One rail lies along the top of the robot's chassis on the right, and carries the legs of the deck above. Measure x from the middle of the chassis, forward, and y outward from its centreline, in mm.

The chassis is 632 long and flat on top. It offers a tapped M5 hole at each end, at x ±308, y 104. The legs' feet stand 25 above the chassis, with M5 screws at y 108 and x 289, 249, −4, −44, −125 and −280. The legs are fitted to the rail on the bench; the rail is then bolted down from above with the legs in place.

Battery and motors rise past it, out to y 94. When someone pushes the camera head sideways, the leg at x −4 and −44 pulls up or down with as much as 620 N. Outdoor use. We build 60 robots a year, with one of these in each.

With screws only at its ends, the rail is a beam of 616 mm when a leg pulls up. The worst pull, 620 N near the middle, gives about 90 N m. A tube 30 wide, 25 high and 3 mm thick has about 1.3 cm³ left at the leg holes, so it sees some 70 MPa. The 25 mm fills the gap under the feet, and the 30 mm runs from y 96 to 126, 2 mm clear of battery and motors.

A screw through both walls would squeeze the tube. So each screw clamps one wall, and its tool passes the other. At the ends the lower wall has a 5.5 mm hole and the upper one 9.5, for the screw's head. At the legs the upper wall has 5.5 and the lower 14, for a nut and its socket, which go in on the bench.

It is stock 6063 tube, sawn to 632 mm and drilled. The program draws the sawn ends with sharp edges; a hand meets them there, so the order must ask for a 0.3 mm chamfer.

CAD program (FreeCAD, mm):

```python
"""Right rail. The origin is the middle of the tube, at the brief's y 111 and 12.5 above the chassis; x points forward, z up, and y inward, against the brief's y."""

import FreeCAD as App
import Part
from FreeCAD import Vector

BOTH = (1, -1)
CLEAR = {2: 2.4, 3: 3.4, 4: 4.5, 5: 5.5, 6: 6.6, 8: 8.5}
FRAME_X = 313
FRAME_Y = 126
BULKHEAD_T = 10
END_PLATE_T = 3
BULKHEAD_X = FRAME_X - BULKHEAD_T / 2
RAIL_W, RAIL, RAIL_WALL, RAIL_SCREW_Y = 30, 25, 3, 104
RAIL_KEY_HOLE, RAIL_SOCKET_HOLE = 9.5, 14  # each screw clamps one wall, and its tool passes the other
LEG_X = (269, -24)
LEG_SCREW_X = 20
LEG_FOOT_Y = 108
TAIL_LEG_X = -300
TAIL_LEG_FOOT = 195
TAIL_LEG_SCREWS = 20

LEG_FOOT_SCREWS = [*[x + s * LEG_SCREW_X for x in LEG_X for s in BOTH], TAIL_LEG_X + TAIL_LEG_SCREWS, TAIL_LEG_X + TAIL_LEG_FOOT - TAIL_LEG_SCREWS]
RAIL_Y = FRAME_Y - RAIL_W / 2


def rail_holes(side):
    rows = (((BULKHEAD_X, -BULKHEAD_X), RAIL_SCREW_Y, (RAIL_KEY_HOLE, CLEAR[5])), (LEG_FOOT_SCREWS, LEG_FOOT_Y, (CLEAR[5], RAIL_SOCKET_HOLE)))
    return [
        Part.makeCylinder(d / 2, RAIL_WALL, Vector(x, side * (y - RAIL_Y), up * RAIL / 2), Vector(0, 0, -up))
        for xs, y, sizes in rows
        for x in xs
        for up, d in zip(BOTH, sizes)
    ]


def bar(width, height):
    length = 2 * (FRAME_X + END_PLATE_T)
    return Part.makeBox(length, width, height, Vector(-length / 2, -width / 2, -height / 2))


side = -1

rail = bar(RAIL_W, RAIL).cut(bar(RAIL_W - 2 * RAIL_WALL, RAIL - 2 * RAIL_WALL))
rail = rail.cut(rail_holes(side))

result = rail
Part.show(result)
```
